This box keeps a pool robot's motors and control board dry at 5 m depth; 60,000 a year. From the pump shaft's axis at the flat cover's joint face (mm, y forward): the pump motor, 60 across and shedding 19 W, hangs to z −93; two gearmotors, 44 across at their 26 mm long heads and 38 behind, lie end to end about y 30, z −34, fronts at x ±112.5, with 14 mm spigots, 8 mm shafts at y 37 through paired 8 × 16 × 5 lip seals, and feet at shaft height with holes at x ±108, y −8 and 2.5; the board, 70 × 41 on 62 × 30 hole centres, lies at x −68, y −9.5, z −49. A silica gel pouch, 24 × 8 × 52.5 high, stands on the box's floor at x 73, y −27. The cover's ten 3.5 mm screws are at x ±32 and ±96, y −43 and 68, and at x ±125, y 0; chassis posts for 4.2 mm screws end at x ±78, y −18 and 14, z −72, and the front two carry cups, 9.5 in bore and 4 deep, that locate the box by its feet; a brush hood of 47.5 radius runs about y 84, z −88.

Water must find no way in, so no screw passes a wall: feet, board and gearmotors all use blind bosses. Glass-filled PP takes up almost no water and is stiff. Injection moulding makes the box in one piece.

It is 234 × 95 mm with 3 mm walls. At 0.5 bar the floor, as a clamped strip 89 mm wide, sees 22 MPa. The lower front edge is rounded at 32 mm, because a square one would cut into the brush hood.

The pump motor hangs in a round well with 0.4 to 0.8 mm round it for heat-sink paste. About 0.010 m² of wall passes 0.9 W/K, so 19 W warm the can by 21 K.

On each side one core pin forms both the seals' seat and the spigot's bore, which keeps shaft and lips concentric. Cradles carry the gearmotors' bodies.

The flange has a groove 4 mm wide and 2.3 mm deep, which squeezes a 3 mm O-ring by 23%.

The part in CadQuery (millimetres):

```python
"""Motor box. The origin is the robot's; the brief's datum, on the pump shaft's axis at the joint face, lies here at (0, 98, 130)."""

import math
import cadquery as cq

UP = (0, 0, 1)
DOWN = (0, 0, -1)
RIGHT = (1, 0, 0)
LEFT = (-1, 0, 0)
SIDES = (1, -1)
WALL = 2.5
DRAFT = 0.6
PILOT = {2.9: 2.3, 3.5: 2.8, 4.2: 3.3, 4.8: 3.8}
BOSS = {2.9: 6.5, 3.5: 7.5, 4.2: 9, 4.8: 10}
TRACK_PITCH = 10
FRONT_TEETH = 42
BAND = 2.6
LUG = 2.7
FRONT_R = FRONT_TEETH * TRACK_PITCH / math.tau
FRONT_Y = 160
FRONT = (FRONT_Y, FRONT_R + BAND / 2 + LUG)
MODULE = 2
RING_TEETH = 50
PINION_TEETH = 15
PINION_ANGLE = 135


def polar(centre, radius, angle):
    return (centre[0] + radius * math.cos(math.radians(angle)), centre[1] + radius * math.sin(math.radians(angle)))


PINION = polar(FRONT, MODULE * (RING_TEETH - PINION_TEETH) / 2, PINION_ANGLE)
BOX_X, BOX_Y, BOX_Z, BOX_WALL, BOX_CORNER = (-117, 117), (63, 158), (69, 130), 3, 10
BOX_FEET, BOX_FOOT_Z, BOX_FOOT_D = [(x, y) for x in (-78, 78) for y in (80, 112)], 58, 9.4
PUMP_Y = 98
BOX_SCREWS = [*((x, y) for x in (-96, -32, 32, 96) for y in (BOX_Y[0] - 8, BOX_Y[1] + 8)), (BOX_X[0] - 8, PUMP_Y), (BOX_X[1] + 8, PUMP_Y)]
BOX_FLANGE = 4.5
WELL_D, WELL_FLOOR = 61.6, 36
SEAL = (16, 5)  # Lip seal 8 x 16 x 5
GEARMOTOR, GEARMOTOR_X, GEARHEAD, CAN_D, SPIGOT_D = (PINION[0] - 7, PINION[1]), (29.5, 112.5), (44, 26), 38, 14
MOTOR_SCREWS, DRIVE_SEAL_X, CRADLES = ((108, 90), (108, 100.5)), BOX_X[1], ((45, CAN_D), (94, GEARHEAD[0]))
POUCH = (24, 8, 52.5)
POUCH_AT = (73, 70.8)
BOARD_AT = (-68, 88.5, 81)
BOARD_HOLE = (31, 15)
BOARD_HOLES = [(sx * BOARD_HOLE[0], sy * BOARD_HOLE[1]) for sx in SIDES for sy in SIDES]
MOTOR_SEAT, MOTOR_PILOT = GEARMOTOR[1] - WALL / 2, 12


def level(z):
    return cq.Workplane("XY", origin=(0, 0, z))


def lean(length, draft=DRAFT):
    return abs(length) * math.tan(math.radians(draft))


def rounded(size, radius, at):
    """A rectangle with round corners, centred at a point."""
    return cq.Sketch().rect(*size).vertices().fillet(radius).moved(cq.Location((at[0], at[1], 0)))


def box_plan(grow=0.0, corner=BOX_CORNER):
    """The box's outline, grown outward."""
    size = (BOX_X[1] - BOX_X[0] + 2 * grow, BOX_Y[1] - BOX_Y[0] + 2 * grow)
    return rounded(size, corner + grow, (sum(BOX_X) / 2, sum(BOX_Y) / 2))


def rods(spots, way, length, d, draft=DRAFT):
    """Round bosses or core pins, which narrow by the draft."""
    return cq.Workplane("XY").newObject(
        [cq.Solid.makeCone(d / 2, d / 2 - lean(length, 1) / lean(1, 1) * math.tan(math.radians(draft)), length, cq.Vector(*at), cq.Vector(*way)) for at in spots]
    )


def pilot(spots, way, length, screw):
    """Holes for thread-forming screws, with a lead-in."""
    return rods(spots, way, length, PILOT[screw]).add(rods(spots, way, 0.5, PILOT[screw] + 1, 45))


def rib(z, u0, u1, v0, v1, depth):
    """A rectangular rib from its top at z downward, which widens by the draft."""
    width, length, grow = u1 - u0, v1 - v0, 2 * lean(depth)
    return (
        cq.Workplane("XY", origin=((u0 + u1) / 2, (v0 + v1) / 2, z))
        .rect(width, length)
        .workplane(offset=-depth)
        .rect(width + grow, length + grow)
        .loft(ruled=True)
    )


def box_body(wall=0.0):
    """The dry box, rounded under the gearmotors, with a well for the pump motor."""
    # The can lies close in the well, bedded in heat-sink paste, and the pool cools its wall: 0.9 W/K, so 19 W warm it by 21 K
    low, high = BOX_Z
    back = BOX_Y[1] + 0.5
    side = (
        cq.Workplane("YZ", origin=(-135, 0, 0))
        .moveTo(0, 150)
        .lineTo(0, low + wall)
        .lineTo(back - 32, low + wall)
        .tangentArcPoint((back - wall, low + 32), relative=False)
        .lineTo(back - wall, 150)
        .close()
        .extrude(270)
    )
    well = rods([(0, PUMP_Y, low + 5)], DOWN, low + 5 - WELL_FLOOR + BOX_WALL - wall, WELL_D + 2 * (BOX_WALL - wall))
    return (
        level(high + wall)
        .placeSketch(box_plan(-wall), box_plan(-wall - lean(70)).moved(cq.Location((0, 0, -70))))
        .loft(ruled=True)
        .intersect(side)
        .union(well)
    )


def box_flange(z, thick):
    flange = level(z).placeSketch(box_plan(4.8, 5)).extrude(thick)
    for x, y in BOX_SCREWS:
        if y == PUMP_Y:
            lug = rounded((16, BOSS[3.5] + 1), 4.2, (x - math.copysign(3.75, x), y))
        else:
            lug = rounded((BOSS[3.5] + 1, 16), 4.2, (x, y + math.copysign(3.75, PUMP_Y - y)))
        flange = flange.union(level(z).placeSketch(lug).extrude(thick))
    return flange


def drive_bore():
    """One core pin makes the seat of the two lip seals and the bore for the gearmotor's spigot, so that the shaft runs true in them."""
    end = DRIVE_SEAL_X + 2 * SEAL[1] + 0.3
    return (
        rods([(end, *PINION)], LEFT, end - DRIVE_SEAL_X, SEAL[0] + 0.13)
        .union(rods([(end, *PINION)], LEFT, 0.6, SEAL[0] + 1.2, 45))
        .union(rods([(DRIVE_SEAL_X, *PINION)], LEFT, DRIVE_SEAL_X - GEARMOTOR_X[1], SPIGOT_D + 0.26))
    )


def hook(side, grow=0.0):
    """Corners of one of the pouch's two hooks, grown outward."""
    x, y = POUCH_AT
    u, v = POUCH[0] / 2 + 0.5 - grow, POUCH[1] / 2 + 0.5 - grow
    tip, edge, end, foot = u - 6, u + 1.3 + 2 * grow, v + 1.3 + 2 * grow, -POUCH[1] / 2 - 2 - grow
    corners = [(u, foot), (edge, foot), (edge, end), (tip, end), (tip, v), (u, v)]
    return [(x + side * a, y + b) for a, b in corners]


low, high = BOX_Z
box = (
    box_body()
    .union(box_flange(high - BOX_FLANGE, BOX_FLANGE))
    .union(rods([(*at, high - 1) for at in BOX_SCREWS], DOWN, 12, BOSS[3.5]))
    .union(rods([(*at, low + 1) for at in BOX_FEET], DOWN, low + 1 - BOX_FOOT_Z, BOX_FOOT_D))
    .union(rods([(DRIVE_SEAL_X - 2, *PINION)], RIGHT, 2 * SEAL[1] + 2.3, SEAL[0] + 6, 1).mirror("YZ", union=True))
    .cut(box_body(BOX_WALL))
)

# Groove for the seal
groove = level(high).placeSketch(box_plan(3)).extrude(-2.3).cut(level(high).placeSketch(box_plan(-1)).extrude(-2.3))
box = (
    box.cut(groove)
    .cut(pilot([(*at, high) for at in BOX_SCREWS], DOWN, 14, 3.5))
    .cut(pilot([(*at, BOX_FOOT_Z) for at in BOX_FEET], UP, low - BOX_FOOT_Z, 4.2))
)

# Each gearmotor lies in two cradles, and its foot is screwed to blind bosses: no screw passes the wall
box = box.cut(drive_bore().mirror("YZ", union=True))
for x, d in CRADLES:
    motor = cq.Workplane("YZ", origin=(x - 5, *GEARMOTOR)).circle((d + 0.2) / 2).extrude(10)
    cradle = rib(GEARMOTOR[1] - 8, x - 0.8, x + 0.8, GEARMOTOR[0] - 16, BOX_Y[1] + 5, 20).intersect(box_body(1)).cut(motor)
    box = box.union(cradle.mirror("YZ", union=True))
seats = [(side * x, y) for x, y in MOTOR_SCREWS for side in SIDES]
box = box.union(rods([(*at, MOTOR_SEAT) for at in seats], DOWN, MOTOR_SEAT - low - 1.5, BOSS[3.5], -DRAFT))
for x, y in MOTOR_SCREWS:
    web = rib(MOTOR_SEAT - 1, x + 2.5, BOX_X[1] - 2, y - 0.8, y + 0.8, MOTOR_SEAT - low - 2.5)
    box = box.union(web.mirror("YZ", union=True))
box = box.cut(pilot([(*at, MOTOR_SEAT) for at in seats], DOWN, MOTOR_PILOT, 3.5))
# The gearmotors' bosses are cored from outside, up to a floor of the wall's thickness
box = box.cut(rods([(*at, low) for at in seats], UP, MOTOR_SEAT - MOTOR_PILOT - BOX_WALL - low, 3.6, 1))

# Pocket for the desiccant
for side in SIDES:
    box = box.union(
        level(low + 32)
        .polyline(hook(side))
        .close()
        .workplane(offset=-30)
        .polyline(hook(side, lean(30, 0.5)))
        .close()
        .loft(ruled=True)
    )

x, y, z = BOARD_AT
posts = [(x + u, y + v, z) for u, v in BOARD_HOLES]
box = box.union(rods(posts, DOWN, z - low - 1.5, BOSS[2.9], -DRAFT)).cut(pilot(posts, DOWN, z - low - BOX_WALL - 0.2, 2.9))

result = box
```
